Between the knee unit and the foot of a leg prosthesis, this part is the shank's lower strut and sets the wearer's leg length. Each end enters a standard tube clamp with a 30 mm bore, stands on the clamp's floor and is gripped over 24 mm. For the first wearer the two floors are 125 mm apart; other wearers need other lengths, and a clinic may shorten the part on the spot. It carries 1,100 N along its axis together with 175 N m of bending. It is worn in dry rooms, and every gram here swings with the leg. Ten are made a year.

The clamps fix the 30 mm outside diameter and the wearer the length, so only material and wall are open. A plain tube puts its material where bending needs it, and a saw cut is all a clinic has to repeat for another wearer.

The wall is 2 mm, in aluminium 7075-T6. The section modulus is then 1,155 mm³, and 175 N m gives 151 MPa. The 1,100 N on 176 mm² adds 6 MPa. Together that is about a third of the yield strength of some 500 MPa, which leaves a reserve for a stumble and for the clamps' grip.

The tube is sawn to 125 mm, so both ends stand on the clamp floors and the axial load doesn't rely on friction. It weighs 176 × 125 × 0.0028 = 62 g. The cut ends are deburred by tumbling.

The part in FreeCAD (millimetres):

```python
"""Pylon."""

import FreeCAD as App
import Part
from FreeCAD import Vector

BASE_FACE = -156
TUBE_SEAT = 26
PYLON_D, PYLON_WALL = 30, 2
FOOT_TOP = -333
PYLON_L = BASE_FACE - FOOT_TOP - 2 * TUBE_SEAT

bore = PYLON_D - 2 * PYLON_WALL
outside = PYLON_D
width = PYLON_L

ring = Part.makeCylinder(outside / 2, width).cut(Part.makeCylinder(bore / 2, width))

result = ring
Part.show(result)
```
